This part joins three finger modules to a robot's stem; 1,000 are needed a year. Take the tool axis and the part's underside as datum. The stem sits on top with an 8 mm pilot, four M4 screws on a 20 mm circle at 45° to the x axis, and a 3 mm dowel at x = 11 mm. The modules press on the underside at 90°, 210° and 330°, each with a flat head 24 mm wide and a 6 mm slot across it. Two M4 × 10 screws, 10 mm apart, hold each head at 1.5 N m. They start 32.2 mm from the axis and must slide at least 11 mm inward, to a setting the user can read. Their heads are 4 mm high on 1.6 mm of washers, 9 mm across, and may not stand above the top. The screw ends must lie 5.9 to 6.5 mm below the underside. A 50 N sideways knock acts 37 mm below it. Air tubes rise 64 mm from the axis, or 53 mm with the modules slid in.

The screw length settles the floor: 10 − 1.6 − 2.4 puts the ends 6.0 mm below the underside. Floor, washers and head then add up to 8 mm, which becomes the plate's thickness, with a 5.6 mm pocket in each arm. The floor bridges the 6 mm slot below, so I use 6061-T6 for its strength.

Each pocket is 20 mm wide, which leaves 0.5 mm beside the washers. The arms are 26.5 mm wide, so a full-height wall 3.25 mm thick stands on each side and carries the knock. The slots are 4.2 mm wide and 15 mm between centres, more than the 11 mm asked. Ticks at 1 mm between them show the setting.

The plate is milled from flat bar in two set-ups. Pocket corners of 3 mm radius and 15 mm blends between the arms suit ordinary end mills. The tightest spot is the 1.3 mm between two of the M4 holes and the nearest pockets.

The model, in CadQuery:

```python
"""Plate."""

from math import cos, hypot, radians, sin, tan
import cadquery as cq

ARMS = 3
FIRST_ARM = 90
ARM_ANGLES = [FIRST_ARM + k * 360 / ARMS for k in range(ARMS)]
MODULE_R = 25  # at the widest setting
CLAMP_PITCH = 10
M4 = 4
TEE_X = 7.2
PLATE_T = 8
ARM_W = 26.5
ARM_END = 40.5
ARM_CORNER_R = 3
ARM_BLEND_R = 15
EDGE_BREAK = 0.4
POCKET_FROM = 13
POCKET_TO = 37.5
POCKET_W = 20
POCKET_DEPTH = 5.6  # the floor spans the T-slot's mouth: under its 9 mm washers it bends to 150 MPa at 1.5 N m and 205 at 2 N m
POCKET_R = 3
SLOT_L = 15  # between centres
SLOT_W = 4.2
HUB_BORE = 8
HUB_PCD = 20  # four M4 for the robot's flange stem
HUB_SCREWS = 4
HUB_DOWEL_D = 3
HUB_DOWEL_X = 11
HUB_CHAMFER = 0.5
MOUTH_CHAMFER = 0.2
TICK_STEP = 1  # the setting scale between the slots
TICK_SHORT = 1.6
TICK_LONG = 3.2
TICK_DEPTH = 0.15
CLAMP_R = MODULE_R + TEE_X
SLOT_MID = CLAMP_R - SLOT_L / 2


def slope(angle):
    return tan(radians(angle))


def plate_corners():
    """The outline, anticlockwise: each arm's two corners and the blend to the next."""
    arm = [(ARM_END, -ARM_W / 2), (ARM_END, ARM_W / 2), (ARM_W / 2 / slope(180 / ARMS), ARM_W / 2)]
    return [
        (x * cos(a) - y * sin(a), x * sin(a) + y * cos(a))
        for a in map(radians, ARM_ANGLES)
        for x, y in arm
    ]


def scale_ticks():
    """Radius and length of each tick along an arm."""
    return [(CLAMP_R - k * TICK_STEP, TICK_SHORT if k % 5 else TICK_LONG) for k in range(int(SLOT_L / TICK_STEP) + 1)]


def from_axis(edge):
    return hypot(edge.Center().x, edge.Center().y)


floor = PLATE_T - POCKET_DEPTH

plate = cq.Workplane("XY").polyline(plate_corners()).close().extrude(PLATE_T)
plate = plate.edges("|Z").filter(lambda e: from_axis(e) > ARM_END).fillet(ARM_CORNER_R)
plate = plate.edges("|Z").filter(lambda e: from_axis(e) < ARM_END / 2).fillet(ARM_BLEND_R)

pocket = (
    cq.Workplane("XY", origin=(0, 0, floor))
    .center((POCKET_FROM + POCKET_TO) / 2, 0)
    .rect(POCKET_TO - POCKET_FROM, POCKET_W)
    .extrude(POCKET_DEPTH)
    .edges("|Z")
    .fillet(POCKET_R)
)
for angle in ARM_ANGLES:
    plate = plate.cut(pocket.rotate((0, 0, 0), (0, 0, 1), angle))
plate = plate.faces("<Z or >Z").edges().chamfer(EDGE_BREAK)

slots = (
    cq.Workplane("XY")
    .center(SLOT_MID, 0)
    .rarray(1, CLAMP_PITCH, 1, 2)
    .slot2D(SLOT_L + SLOT_W, SLOT_W)
    .extrude(floor)
)
for angle in ARM_ANGLES:
    plate = plate.cut(slots.rotate((0, 0, 0), (0, 0, 1), angle))

for face in (">Z", "<Z"):
    plate = (
        plate.faces(face)
        .workplane(origin=(0, 0, 0))
        .pushPoints([(0, 0)])
        .cskHole(HUB_BORE, HUB_BORE + 2 * HUB_CHAMFER, 90)  # pilot for the robot's flange stem
        .polarArray(HUB_PCD / 2, 180 / HUB_SCREWS, 360, HUB_SCREWS)
        .cskHole(M4, M4 + 2 * MOUTH_CHAMFER, 90)
        .pushPoints([(HUB_DOWEL_X, 0)])
        .cskHole(HUB_DOWEL_D, HUB_DOWEL_D + 2 * MOUTH_CHAMFER, 90)
    )

ticks = cq.Workplane("XY", origin=(0, 0, floor))
for radius, length in scale_ticks():
    ticks = ticks.polarArray(radius, FIRST_ARM, 360, ARMS).slot2D(length + 2 * TICK_DEPTH, 2 * TICK_DEPTH, 90)
plate = plate.cut(ticks.extrude(-0.9 * TICK_DEPTH, taper=45))

result = plate
```
